Fume extraction pulls on an oven's exhaust pipe all day. While the oven heats, this part closes the pipe; for cooling it turns edge-on.

- Pipe: stainless, bore 97.4 mm.
- A 5 mm spindle crosses the bore on a diameter. It has a flat 2 mm from its axis, with two M2.5 threads 20 mm to either side of the pipe's axis.
- A 3 mm pin in the pipe's wall, 90° from the spindle and with its side level with the flat, stops the damper when shut.
- Swing 90°, by a small geared motor of 0.03 N m.
- Suction up to 100 Pa, which must not turn the damper.
- Shut, at most 250 mm² may stay open.
- Air up to 280 °C, with flux that condenses as a sticky film. The damper must not stick after standing.
- Yearly need: 2,000.

Sticky flux rules out a seal or a rubbing edge, so the part closes by a narrow gap. The disc is 96 mm across in the 97.4 bore: 0.7 mm free all round, and an open area of π/4 x (97.4² - 96²) = 213 mm², inside the limit. Since it sits 2 to 2.8 mm off the spindle's axis, its far edge sweeps a radius of 48.1, still 0.6 clear of the wall.

It is 304, like the pipe, so both grow alike and the gap stays. Laser cut from 0.8 mm sheet, it needs no forming: 100 Pa puts only 0.7 N on it. Equal areas on both sides of the spindle balance the suction. Two 2.9 mm holes, 40 apart, give the M2.5 screws play for centring the disc in the bore.

CAD program (build123d, mm):

```python
"""Damper disc. It is balanced about the spindle, so suction doesn't turn it, and stays clear of the bore, so flux doesn't gum it."""

from build123d import *

FRONT = (0, -1, 0)
SIDES = (1, -1)
CLEAR_M2_5 = 2.9
LINER_T = 0.8
DAMPER_D = 96
DAMPER_PITCH = 40
SPINDLE_FLAT = 2


def seat(at, way):
    """The place of a fastener: where it bears, and the way its head points."""
    return Plane(at, z_dir=way).location


DAMPER_SEATS = [seat((0, -SPINDLE_FLAT, s * DAMPER_PITCH / 2), FRONT) for s in SIDES]


def front_plane(y):
    """Sketches read as (x, z); a positive extrusion goes to the front."""
    return Plane.XZ.offset(-y)


def pierce(seats, d, depth=3):
    with Locations(*seats):
        Hole(d / 2, depth)


with BuildPart() as disc:
    with BuildSketch(front_plane(-SPINDLE_FLAT)):
        Circle(DAMPER_D / 2)
    extrude(amount=LINER_T)
    pierce(DAMPER_SEATS, CLEAR_M2_5)

result = disc.part
```
